The brush head of a carpet sweeper floats up and down. This piece is its backbone: it hangs the plastic brush housing on the chassis and carries the motor. Datum: brush axis for y (rearward), floor for z, in mm, with the head standing on its bristles.

- Housing: top at z 78, 382 wide, with bosses for 3.5 screws at (±150, -30) and (±150, -98). A 36 hose leaves at (0, -75). Magnets in the dust tray pull on this piece from below, through the housing.
- Chassis studs at x ±201, pointing inward: pivots at y -160, z 55, for bushes of 10 outside; stops with 16 rubber sleeves at y -90, z 105.
- Travel: 3.5° down, 6.5° up.
- Motor on the left: 22 pilot, M3 on a 31 square, axis at y 0, z 107.6. Its belt runs to the brush at z 34 and must be tensioned. A guard covers the belt from outside, on two M3 screws at y ±34, z 102, whose nuts are pressed into this piece.
- Rollers of 40 on M5 studs at y 47, to bear once the bristles bend by 2.

A sill can push the head back with 150 N. 3,000 a year.

The magnets call for steel, and the seats lie on a top and two sides, so one galvanised sheet of 1.9 mm is cut and folded into a wide U. The top lies on the housing. The cheeks stand outside it at x ±193.

Each cheek has a nose that reaches down to the pivot and a leg that reaches down to the roller. The roller's M5 nut sits at z 22, which puts a 40 mm roller 2 mm clear until the bristles bend. At the pivot's hole about 27 × 1.9 mm of steel remains across the pull; half of the 150 N gives 1.5 MPa.

The travel stops are cut into the cheeks as well: a curved slot, 86 mm from the pivot, runs over each rubber sleeve and ends at 3.5° down and 6.5° up.

The motor's screw holes are upright slots with 1.2 mm of adjustment, for the belt.

The model, in build123d:

```python
"""Head cradle."""

import math
from build123d import *

ADD, CUT, KEEP = Mode.ADD, Mode.SUBTRACT, Mode.INTERSECT
UP = (0, 0, 1)
BOTH = (1, -1)


def tan(degrees):
    return math.tan(math.radians(degrees))


def pairs(*points):
    """Each point and its twin across the middle."""
    return [(s * p[0], *p[1:]) for p in points for s in BOTH]


def corners(w, l, x=0, y=0):
    return [(x + i * w / 2, y + j * l / 2) for i in BOTH for j in BOTH]


LIGHT = 1.9
CLEAR = {3: 3.4, 4: 4.5, 5: 5.5, 8: 8.5}
CLINCH = {3: 4.2, 4: 5.4, 5: 6.4}
BUSH_D = 10
BUFFER_D = 16
BRUSH_D = 68
BRUSH_BITE = 2
BRUSH_Z = BRUSH_D / 2
HOOD_TOP = 78
HEAD_PIVOT, HEAD_STOP = (-160, 55), (-90, 105)  # the pivot lies low, so that an edge from behind lifts the head too
HEAD_DROP = 3.5
HEAD_RISE = 6.5
ROLLER_D = 40
ROLLER_Y = 47
ROLLER_EAR = 7.5
CRADLE_HALF, CRADLE_Y, CRADLE_TOP, CRADLE_SCREWS = 193, (-124, 24), 130, pairs((150, -30), (150, -98))
BELT_CENTRES = 73.6
MOTOR_Z, MOTOR_BOLTS = BRUSH_Z + BELT_CENTRES, corners(31, 31)  # NEMA 17 face
GUARD_SCREWS = pairs((34, 102))
HOSE_Y = -75
HOSE_D = 36


def facing(point, way, across=None):
    return Plane(origin=point, z_dir=way, x_dir=across or ((0, 1, 0) if abs(Vector(way).X) > 0.99 else (1, 0, 0)))


def level(z, x=0, y=0, way=UP):
    return facing((x, y, z), way)


def levels(z, points, way=UP):
    return [level(z, x, y, way) for x, y in points]


def side(x, y=0, z=0, way=1):
    return facing((x, y, z), (way, 0, 0))


def spots(plane, points):
    return [Plane(origin=plane.from_local_coords((u, v, 0)), x_dir=plane.x_dir, z_dir=plane.z_dir) for u, v in points]


def each(planes):
    return planes if isinstance(planes, list) else [planes]


def outline(plane, points):
    """A polygon; a third number rounds its corner."""
    with BuildSketch(plane, mode=Mode.PRIVATE) as sketch:
        turn = sum(a[0] * b[1] - a[1] * b[0] for a, b in zip(points, [*points[1:], points[0]]))
        Polygon(*[p[:2] for p in (points if turn > 0 else points[::-1])], align=None)
        for u, v, radius in (p for p in points if len(p) > 2 and p[2] > 0):
            fillet(sketch.vertices().sort_by_distance((u, v, 0))[0], radius)
    return sketch.sketch


def mirrored(points):
    return [*points, *[(-p[0], *p[1:]) for p in points[::-1]]]


def rounded(plane, w, l, r):
    with BuildSketch(plane, mode=Mode.PRIVATE) as sketch:
        if r <= 0:
            Rectangle(w, l)
        elif 2 * r >= min(w, l) - 1e-6:
            SlotOverall(max(w, l), min(w, l), rotation=90 * (l > w))
        else:
            RectangleRounded(w, l, r)
    return sketch.sketch


def softened(solid, blends):
    """An upright solid with the rims of its foot and its head rounded."""
    for end, radius in zip((0, -1), blends):
        if radius:
            solid = solid.fillet(radius, solid.faces().sort_by(Axis.Z)[end].edges())
    return solid


def pad(planes, w, l, r, h, draft=0, mode=ADD, blends=()):
    """A rounded rectangle raised from each plane; it narrows by the draft, and blends round its foot and its head."""
    less = h * tan(draft)
    foot, head = rounded(Plane.XY, w, l, r), rounded(Plane.XY.offset(h), w - 2 * less, l - 2 * less, r and r - less)
    solid = Solid.make_loft([foot.wire(), head.wire()], True) if draft else Solid.extrude(foot.face(), (0, 0, h))
    add([softened(solid, blends).moved(p.location) for p in each(planes)], mode=mode)


def peg(planes, d, h, draft=0, mode=ADD):
    """A round boss raised from each plane; it narrows by the draft."""
    add([Solid.make_cone(d / 2, d / 2 - h * tan(draft), h, p) if draft else Solid.make_cylinder(d / 2, h, p) for p in each(planes)], mode=mode)


def bore(planes, d, depth, draft=0):
    peg(planes, d, depth, draft, CUT)


def pierce(planes, d, reach=4):
    """A hole through the wall that each plane lies on."""
    bore([p.offset(-reach) for p in each(planes)], d, 2 * reach)


def flange(start, end, back, way, height, t):
    """A square bend of inside radius t along the outer corner start to end: the sheet arrives from back and leaves along way."""
    plane = Plane(origin=start, x_dir=back, z_dir=Vector(back).cross(Vector(way)))
    with BuildSketch(plane, mode=Mode.PRIVATE) as section:
        with Locations((2 * t, 2 * t)):
            Circle(2 * t)
            Circle(t, mode=CUT)
        Rectangle(2 * t, 2 * t, align=Align.MIN, mode=KEEP)
        with Locations((0, 2 * t)):
            Rectangle(t, height - 2 * t, align=Align.MIN)
    run = Vector(end) - Vector(start)
    extrude(section.sketch, run.length, dir=run.normalized())


def roller_plane(s, z=0):
    return side(s * (CRADLE_HALF + z), ROLLER_Y, BRUSH_BITE + ROLLER_D / 2, s)


t, (front, rear), half, lip = LIGHT, CRADLE_Y, CRADLE_HALF - 2 * LIGHT, HOOD_TOP + 8
slack, (pivot_y, pivot_z), stop = 0.3, HEAD_PIVOT, Vector(HEAD_STOP) - Vector(HEAD_PIVOT)
toe, heel = BRUSH_BITE + ROLLER_D / 2 - ROLLER_EAR, ROLLER_Y + ROLLER_EAR
# Each cheek has a leg for its roller, and a nose that reaches down to the pivot
leg = [(rear + 3, lip), (rear + 3, BRUSH_Z, 10), (ROLLER_Y - ROLLER_EAR, toe, 7), (heel, toe, ROLLER_EAR), (heel, lip, 20), (GUARD_SCREWS[0][0] + 7, CRADLE_TOP, 10)]
nose = [(HEAD_STOP[0] - 14, CRADLE_TOP, 20), (pivot_y - 13, pivot_z + 14, 15), (pivot_y - 13, pivot_z - 12, 10), (pivot_y + 12, pivot_z - 12, 10), (front - 3, pivot_z + 10, 10), (front - 3, lip)]
with BuildPart() as part:
    extrude(outline(level(HOOD_TOP), mirrored([(half, front), (half, rear), (half - 22, rear, 4), (half - 50, -16, 15)])), t)
    for s in BOTH:
        x = s * CRADLE_HALF
        flange((x, front, HOOD_TOP), (x, rear, HOOD_TOP), (-s, 0, 0), UP, 8, t)
        extrude(outline(side(x - s * t / 2), leg + nose), t / 2, both=True)
        pierce(side(x, *HEAD_PIVOT), BUSH_D)
        pierce(roller_plane(s), CLINCH[5])
        with BuildSketch(side(x, *HEAD_PIVOT)):
            with BuildLine():
                bearing, short = math.degrees(math.atan2(stop.Y, stop.X)), math.degrees(slack / stop.length)
                track = CenterArc((0, 0), stop.length, bearing + HEAD_DROP - short, 2 * short - HEAD_DROP - HEAD_RISE)
            SlotArc(track, BUFFER_D + 2 * slack)
        extrude(amount=3, both=True, mode=CUT)
    motor = side(CRADLE_HALF, 0, MOTOR_Z)
    pierce(motor, 23.5)
    pad(spots(motor.offset(-3), MOTOR_BOLTS), CLEAR[3], CLEAR[3] + 1.2, 2, 4, mode=CUT)  # slots tension the belt
    pierce(spots(side(CRADLE_HALF), GUARD_SCREWS), CLINCH[3])
    pierce(levels(HOOD_TOP, CRADLE_SCREWS), CLEAR[4])
    pierce(level(HOOD_TOP, 0, HOSE_Y), HOSE_D + 12)

result = part.part
```
